In a robot's wrist, two small hypoid pinions each need their own bearing unit. It is assembled on the bench and then slid into the housing, where a shim sets the tooth contact.

What it must fit:
- two angular contact bearings, 12 x 32 x 10 mm, mounted back to back, their outer rings held in this part;
- a housing bore of 34.5 mm, with a shoulder 39.5 mm ahead of the face of a threaded clamping ring;
- a shim, 28 x 34 mm and nominally 0.5 mm thick, between this part and the shoulder;
- a second bore 42 mm away, so the first can't grow.

At peak torque the teeth of the harder-loaded pinion push sideways with about 800 N, 23.5 mm beyond the front end, and along the axis with about 2.1 kN, at a radius of 6.8 mm. The unit must come out again for a different shim. Each robot takes two, so 120 a year.

The pinion overhangs, so the bearings should stand as far apart as the length allows. With 0.5 mm for the shim the sleeve is 39 mm long, and a seat at each end puts the bearings' centres 29 mm apart. Their contact angle of 40 degrees puts each load centre 9.2 mm further out, so these lie 47.4 mm apart. In the worse direction of turning, the front one then carries (800 x 66.7 + 2,100 x 6.8) / 47.4 = 1,430 N sideways. Side by side, it would carry about 1,850 N.

Between the seats a land 19 mm long and 27 mm in bore gives each outer ring a shoulder 2.5 mm high. That is what a back-to-back pair pushes against.

The outside is 34.46 mm, which slides in the 34.5 mm bore without a press. This leaves a wall of only 1.2 mm round the bearings. I choose C45 steel for that thin wall, and the housing supports it all round. The part is turned and bored from both ends, and has no other features but its chamfers. At the ends these are 0.2 mm at most: 0.5 mm inside and outside would leave a face only 0.23 mm wide for the shim and the clamping ring, and the usual error of 0.2 mm on each chamfer could take it all away. With 0.2 mm the face is 0.83 mm wide, and the shim, 34 mm across, covers 0.80 mm of it when centred. The bearings' own rounded corners lead them into the seats.

The model, in build123d:

```python
"""Pinion cartridge."""

import cmath
import math
from collections import namedtuple
from build123d import *

Facing = namedtuple("Facing", "side box top bottom")
Pocket = namedtuple("Pocket", "side box radius top bottom")
Contour = namedtuple("Contour", "side box radius top bottom")
Groove = namedtuple("Groove", "side at d top")
Holes = namedtuple("Holes", "side points d top bottom kind sink", defaults=("through", 0))  # or blind, jigged (blind, by a twist drill), flat, seat (flat and fine-bored), reamed, tapped, tapped through, threaded (a bore)
Bearing = namedtuple("Bearing", "name bought bore d width grams")
CENTRE = (0, 0)
LEAD = 0.5  # chamfer on the edges of the land between the seats
PLAY = 0.04  # off a spigot's diameter
LIGHT = 0.005  # off the diameter of a bearing's seat, K6
PITCH = {3: 0.5, 4: 0.7, 5: 0.8, 6: 1, 8: 1.25, 10: 1.5, 12: 1.75, 16: 2, 20: 1, 22: 1.5, 25: 1.5, 25.4: 25.4 / 32, 36: 1.5}
DRILL_POINT, JIG_POINT = 140, 118
TAP_RUN_OUT = 2.5  # pitches drilled beyond a blind thread
GROOVE_WIDTH = 4
GROOVE_DEPTH = 2.4


def polar(radius, angle, at=CENTRE):
    return (at[0] + radius * math.cos(math.radians(angle)), at[1] + radius * math.sin(math.radians(angle)))


def rectangle(a0, a1, b0, b1):
    return [(a0, b0), (a1, b0), (a1, b1), (a0, b1)]


def sleeve(bore, d, low, high):
    return [(bore, low), (d, low), (d, high), (bore, high)]


PINION_BEARING = Bearing("Pinion bearing", "angular contact ball bearing 7201 B, 12 x 32 x 10", 12, 32, 10, 36)
CARTRIDGE_LENGTH = 39
CARTRIDGE_D = 34.5
PINION_SEAT = PINION_BEARING.d - LIGHT
CARTRIDGE_LAND = (PINION_BEARING.width, CARTRIDGE_LENGTH - PINION_BEARING.width)
END_CHAMFER = 0.2  # at most, so that the thin wall keeps a face for the shim and the clamping ring
CARTRIDGE = [(PINION_SEAT + 2 * END_CHAMFER, 0), (CARTRIDGE_D - PLAY - 2 * END_CHAMFER, 0), (CARTRIDGE_D - PLAY, END_CHAMFER),
             (CARTRIDGE_D - PLAY, CARTRIDGE_LENGTH - END_CHAMFER), (CARTRIDGE_D - PLAY - 2 * END_CHAMFER, CARTRIDGE_LENGTH),
             (PINION_SEAT + 2 * END_CHAMFER, CARTRIDGE_LENGTH), (PINION_SEAT, CARTRIDGE_LENGTH - END_CHAMFER),
             (PINION_SEAT, CARTRIDGE_LAND[1]), (27, CARTRIDGE_LAND[1]), (27, CARTRIDGE_LAND[0]), (PINION_SEAT, CARTRIDGE_LAND[0]), (PINION_SEAT, END_CHAMFER)]
CUT = Mode.SUBTRACT


def point(side, level, at=CENTRE):
    a, b = at[:2]
    return Vector({"X": (level, a, b), "Y": (a, level, b), "Z": (a, b, level)}[side[-1]])


def sign(side):
    return -1 if side[0] == "-" else 1


def spot(side, level, at=CENTRE, angle=0):
    """A place on a side: z looks out of it, and x lies at `angle` in the side's own two coordinates."""
    return Plane(point(side, level, at), x_dir=point(side, 0, polar(1, angle)), z_dir=point(side, sign(side))).location


def sketch(axis, level, corners, radius=0):
    """A polygon with rounded corners, across an axis. A radius shrinks where its sides are too short for it."""
    places = [point(axis, level, corner) for corner in corners]
    if not any(corner[2] if len(corner) > 2 else radius for corner in corners):
        return Face(Wire.make_polygon(places))
    ways = [((places[k - 1] - p).normalized(), (places[(k + 1) % len(places)] - p).normalized()) for k, p in enumerate(places)]
    halves = [math.radians(back.get_angle(on)) / 2 for back, on in ways]
    wanted = [(corner[2] if len(corner) > 2 else radius) / math.tan(half) for corner, half in zip(corners, halves)]
    turns = []
    for k, (p, (back, on), half) in enumerate(zip(places, ways, halves)):
        if not wanted[k]:
            turns.append([p])
            continue
        run = wanted[k] * min(1, *(0.98 * (places[j] - p).length / (wanted[j] + wanted[k]) for j in (k - 1, (k + 1) % len(places))))
        turns.append([p + back * run, p + (back + on).normalized() * run * (1 / math.cos(half) - math.tan(half)), p + on * run])
    edges = []
    for turn, following in zip(turns, turns[1:] + turns[:1]):
        edges += [Edge.make_three_point_arc(*turn)] if len(turn) > 1 else []
        edges.append(Edge.make_line(turn[-1], following[0]))
    return Face(Wire(edges))


def inset(corners, by, radius=0):
    """An anticlockwise outline moved inward all round."""
    places, moved = [complex(*corner[:2]) for corner in corners], []
    for k, (p, corner) in enumerate(zip(places, corners)):
        before, after = (1j * side / abs(side) for side in (p - places[k - 1], places[(k + 1) % len(places)] - p))
        q = p + by * (before + after) / (1 + (before * after.conjugate()).real)
        moved.append((q.real, q.imag, max((corner[2] if len(corner) > 2 else radius) - by, 2)))
    return moved


def eased(profile, lead=LEAD, sharp=None):
    """A turned profile with a chamfer on each square outside corner, but for those of the diameter `sharp`."""
    places, result = [complex(d / 2, z) for d, z in profile], []
    for k, p in enumerate(places):
        before, after = p - places[k - 1], places[(k + 1) % len(places)] - p
        size = min(lead, round(0.4 * min(abs(before), abs(after)), 1))
        if p.real and size > 0.3 and 2 * p.real != sharp and abs(cmath.phase(after / before) - math.pi / 2) < 0.01:
            result += [p - size * before / abs(before), p + size * after / abs(after)]
        else:
            result.append(p)
    return [(2 * p.real, p.imag) for p in result]


def turned(profile, axis="Z", at=CENTRE, radius=0, mode=Mode.ADD):
    section = sketch("Y", 0, [(d / 2, level, radius if d else 0) for d, level in profile])
    revolve(spot(axis, 0, at, 200) * section, Axis(point(axis, 0, at), point(axis, 1)), mode=mode)


def tap_drill(d):
    return round(d - PITCH[d] + 0.01, 1)


def hole_profile(cut):
    """A hole from its mouth down, as a turned profile."""
    depth, cone = abs(cut.top - cut.bottom), 0.5 / math.tan(math.radians((JIG_POINT if cut.kind == "jigged" else DRILL_POINT) / 2))
    mouth = [(0, 0), (cut.sink, 0), (cut.d, (cut.d - cut.sink) / 2)] if cut.sink else [(0, 0), (cut.d, 0)]
    if cut.kind in ("tapped", "reamed"):
        drill, beyond = (tap_drill(cut.d), TAP_RUN_OUT * PITCH[cut.d]) if cut.kind == "tapped" else (cut.d - 0.2, 1)
        return [*mouth, (cut.d, -depth), (drill, -depth), (drill, -depth - beyond), (0, -depth - beyond - cone * drill)]
    return [*mouth, (cut.d, -depth), (0, -depth - (cone * cut.d if cut.kind in ("blind", "jigged") else 0))]


def cutters(cut):
    """What one machined feature takes away."""
    if isinstance(cut, (Facing, Pocket, Contour)):
        outline = sketch(cut.side, cut.top, rectangle(*cut.box), 0 if isinstance(cut, Facing) else cut.radius)
        if isinstance(cut, Contour):
            outline = Face(sketch(cut.side, cut.top, inset(rectangle(*cut.box), -20)).outer_wire(), [outline.outer_wire()])
        return [Solid.extrude(outline, point(cut.side, cut.bottom - cut.top))]
    if isinstance(cut, Holes):
        profile = hole_profile(cut)
    elif isinstance(cut, Groove):
        profile = sleeve(cut.d - GROOVE_WIDTH, cut.d + GROOVE_WIDTH, -GROOVE_DEPTH, 0)
    else:
        depth = abs(cut.top - cut.bottom)
        profile = [(0, 0), *([(cut.d + 2 * cut.lead, 0)] if cut.lead else []), (cut.d, -cut.lead), (cut.d, -depth), (0, -depth)]
    hole = Solid.revolve(Rot(0, 0, 200) * sketch("Y", 0, [(d / 2, level) for d, level in profile]), 360, Axis.Z)
    return [spot(cut.side, cut.top, at) * hole for at in (cut.points if isinstance(cut, Holes) else [cut.at])]


def machine(cuts, tilt=0, swing=0):
    """Takes the machined features off the piece in hand. They may be given on the piece as turned about z by `tilt`, or about y by `swing`."""
    if cuts:
        add([solid for cut in cuts for solid in cutters(cut)], rotation=(0, -swing, -tilt), mode=CUT)


profile = CARTRIDGE
cuts = ()

with BuildPart() as piece:
    turned(eased(profile))
    machine(cuts)

result = piece.part
```
